- Holds a 2.6 kg air receiver, a 2 kg valve block and a sheet cover below passing hot ingots.
- Origin: the front of two M10 floor-side bolts, on its seat; x right, y to the rear, z up. The second bolt is at y 440 on an equal seat.
- Receiver: 120 mm round, left of a face at x 49; M6 bolts at y 235 and 395, z 179.
- Valve block: same face, M6 at y 55 and 195, z 369.
- Cover: rests at z 452, with M6 screws from above at x 10, y 0, 120, 240 and 360.
- A moving carriage comes as near as y -47. Ingots pass at z 494.
- Allow a 200 N sideways knock at the top.
- Each screw can be reached from its head's side only.
- 20 a year.

One folded sheet can offer all three faces: a web for receiver and valves, a foot for the bolts and a top for the cover. I make it a channel with its web at x 49 and both 76 mm flanges folded left, over the seats and under the cover.

The knock sets the sheet: 200 N x 452 mm = 90 N m at the foot. If some 200 mm of flange near the bolts works, 4.76 mm S235 sees about 120 MPa. In 3 mm it would be near 290 and yield.

The web runs from y -38 to 478, so it clears the carriage by 9 mm. The top flange ends at y 400, where the web's rear edge drops 76 mm before it slopes out to y 478.

Receiver, valves and cover screw into M6 clinch nuts pressed into the sheet, so nobody has to hold a nut behind it. The blank is laser-cut and takes two bends; the flange holes are drilled.

The model, in FreeCAD:

```python
"""Air stand. Drawn in side view: x, y and z here are the brief's y + 1760, z + 255.88 and x - 49. Both flanges fold to the left, toward -z."""

import math
import FreeCAD as App
import Part
from FreeCAD import Vector

T2 = 1.9
T3 = 3.04
T5 = 4.76
T16 = 15.88
BEND_R = {T2: 2, T3: 3.2, T5: 5}
CLEAR = {3: 3.4, 4: 4.5, 5: 5.5, 6: 6.6, 8: 9, 10: 11, 12: 13.5, 16: 17.5, 18: 19, 20: 22}
CLINCH_HOLE = 8.7
LEFT_BOTTOM = 240
TRESTLES = (2200, 5380, 6500)
LIFT_X = 76
BODY_Z = (LEFT_BOTTOM + T16, 311)
AIR_X, AIR_Y, AIR_TOP, AIR_FLANGE = LIFT_X + 39, (1722, 2238), 708, 76
AIR_BOLTS = [(LIFT_X - 10, y) for y in (1760, TRESTLES[0])]
COVER_Y = (1650, 2160)
COVER_SCREWS = (1760, 1880, 2000, 2120)
RECEIVER_Y = 2075
RECEIVER_Z = 435
RECEIVER_BOLTS = 160
VALVE, VALVE_Y, VALVE_Z, VALVE_SCREWS = (170, 70, 72), 1885, 580, 140
Y, Z = Vector(0, 1, 0), Vector(0, 0, 1)


def pair(span, u, v):
    return [(u - span / 2, v), (u + span / 2, v)]


def setback(t):
    return BEND_R[t] + t


def flange(a, b, flat, t):
    """A bend and its flat leg on the edge a-b of a sheet that lies left of that edge, folded square toward -z."""
    start = Vector(*a, 0)
    edge = Vector(*b, 0) - start
    out = edge.cross(Z).normalize()
    r, k = BEND_R[t], math.sqrt(0.5)
    on = lambda u, w: start + out * u + Z * w
    profile = [
        Part.Arc(on(0, 0), on(r * k, r * k - r), on(r, -r)),
        Part.LineSegment(on(r, -r), on(r, -r - flat)),
        Part.LineSegment(on(r, -r - flat), on(r + t, -r - flat)),
        Part.LineSegment(on(r + t, -r - flat), on(r + t, -r)),
        Part.Arc(on(r + t, -r), on((r + t) * k, (r + t) * k - r), on(0, t)),
        Part.LineSegment(on(0, t), on(0, 0)),
    ]
    return Part.Face(Part.Wire([c.toShape() for c in profile])).extrude(edge)


RECEIVER_HOLES, VALVE_HOLES = pair(RECEIVER_BOLTS, RECEIVER_Y, RECEIVER_Z), pair(VALVE_SCREWS, VALVE_Y, VALVE_Z + VALVE[1] / 2 + 10)

low, high, flat = BODY_Z[0] + setback(T5), AIR_TOP - setback(T5), AIR_FLANGE - setback(T5)
(y0, y1) = AIR_Y
outline = [(y0, low), (y1, low), (y1, RECEIVER_Z), (COVER_Y[1], high - AIR_FLANGE), (COVER_Y[1], high), (y0, high), (y0, low)]
stand = Part.Face(Part.makePolygon([Vector(x, y, 0) for x, y in outline])).extrude(Z * T5)
stand = stand.multiFuse([
    flange((y0, low), (y1, low), flat, T5),
    flange((COVER_Y[1], high), (y0, high), flat, T5),
]).removeSplitter()

holes = [Part.makeCylinder(CLINCH_HOLE / 2, T5, Vector(x, y, 0), Z) for x, y in RECEIVER_HOLES + VALVE_HOLES]
holes += [Part.makeCylinder(CLEAR[10] / 2, T5, Vector(y, BODY_Z[0], x - AIR_X), Y) for x, y in AIR_BOLTS]
holes += [Part.makeCylinder(CLINCH_HOLE / 2, T5, Vector(y, AIR_TOP, LIFT_X - AIR_X), Y * -1) for y in COVER_SCREWS]

result = stand.cut(holes)
Part.show(result)
```
